Requirements for a housing that holds the outboard bearing of a track drive shaft. Axial positions count from the bearing's outboard side, outward positive.

- Bearing: self-aligning ball bearing 2205-2RS, 25 x 52 x 18 mm, with a seal on each side, from -18 to 0. It goes in from the sprocket's side and must not creep outward.
- Support: a steel plate from -3 to +3, with an 80.3 mm hole. The joint is permanent.
- Shaft end: a 30 mm washer and a bolt stand outboard of the bearing and must be reached with a socket.
- Sprocket: its face lies at -24.5 and turns.
- Load: 2.5 kN radially.
- Mud and water from the track.

Two go into each machine, 800 a year in all.

It is a ring with one good bore, so it is turned from S355 bar, which welds well to a steel plate. The outside is 80 mm to suit the hole.

The ring is 26 mm long. It starts 20 mm inboard of the bearing's outer side, which leaves 4.5 mm to the sprocket, and ends 6 mm outboard. That last 6 mm is a lip with a 46 mm bore. It overlaps the outer ring by 3 mm and stops the bearing, yet lets the 30 mm washer and a socket through. The ring is open at both ends, so it is the bearing's own seals that keep mud and water out.

The seat is 51.98 mm, a light press fit, and 20 mm deep, so the bearing lies 2 mm inside the mouth. A chamfer leads it in. Welding would pull a finished seat out of round. I leave stock in the bore and machine it after welding; the 14 mm wall keeps it stiff in both steps.

The part in FreeCAD (millimetres):

```python
"""Bearing housing. z points outward from the mouth on the sprocket's side; the brief's zero, the bearing's outboard side, is at z = 20."""

import FreeCAD as App
import Part
from FreeCAD import Vector

PRESS = 0.02  # a bearing's seat is so much smaller than its ring, N7
DRIVE_BEARING = (25, 52, 18)  # 2205, self-aligning
HOUSING_D = 80
HOUSING_L = 26
HOUSING_LIP_D = 46
HOUSING_LIP = 6


def turned(profile):
    """A half section of (radius, z) points, revolved about z."""
    points = [Vector(x, 0, z) for x, z in profile]
    section = Part.Face(Part.makePolygon(points + points[:1]))
    return section.revolve(Vector(0, 0, 0), Vector(0, 0, 1), 360)


seat_r, deep, r, lip = (DRIVE_BEARING[1] - PRESS) / 2, HOUSING_L - HOUSING_LIP, HOUSING_D / 2, HOUSING_LIP_D / 2
# its seat faces the sprocket, at z = 0
housing = turned([(seat_r + 1, 0), (r - 1, 0), (r, 1), (r, HOUSING_L - 1), (r - 1, HOUSING_L), (lip, HOUSING_L), (lip, deep), (seat_r, deep), (seat_r, 1)])

result = housing
Part.show(result)
```
